In a 72 V battery of 36 cells, the cells stand in four columns, and each column must be joined in series to the next. The poles to be joined are 158 mm apart, level with each other, 24 mm across, and take M10 screws from above. At two of the three places an insulating clamp bar crosses underneath, 8 mm below the tops of the poles. A lid lies 22 mm above the pole tops, and the screw heads need 14 mm of that. The current is 160 A for hours at a time. Tools may be dropped here during service, so no live metal should lie bare. Ninety a year.

A flat copper bar of 25 × 4 mm has 100 mm² of section, so 160 A is only 1.6 A/mm². Over 158 mm it loses about 0.7 W and stays cool. The width just covers the 24 mm pole, and at 4 mm thick the link and a screw head together take 18 of the 22 mm under the lid.

The bar is 188 mm long with two 11 mm holes, which let the M10 screws find poles that are slightly out of place. It stays straight, because the poles are level and the clamp bar passes clear beneath it. Laser cutting suits 90 a year without a punch. The ends are rounded to 8 mm and the edges tumbled, so the insulating epoxy powder covers them evenly. Only the contact faces are left free, and these are tinned against corrosion.

The model, in CadQuery:

```python
"""Column link."""

import cadquery as cq

SIDES = (-1, 1)
CLEAR = {3: 3.2, 4: 4.5, 5: 5.5, 6: 6.6, 8: 9, 10: 11, 12: 13.5, 16: 17.5, 24: 25}
CELL = (158, 141, 400)
BUS_W, BUS_T = 25, 4
stations = [end * CELL[0] / 2 for end in SIDES]
d = 10

bar = (
    cq.Workplane("XY")
    .center((stations[0] + stations[-1]) / 2, 0)
    .rect(stations[-1] - stations[0] + 3 * d, BUS_W)
    .extrude(BUS_T)
    .edges("|Z")
    .fillet(8)
)
bar = bar.cut(
    cq.Workplane("XY")
    .pushPoints([(x, 0) for x in stations])
    .circle(CLEAR[d] / 2)
    .extrude(BUS_T)
)

result = bar
```
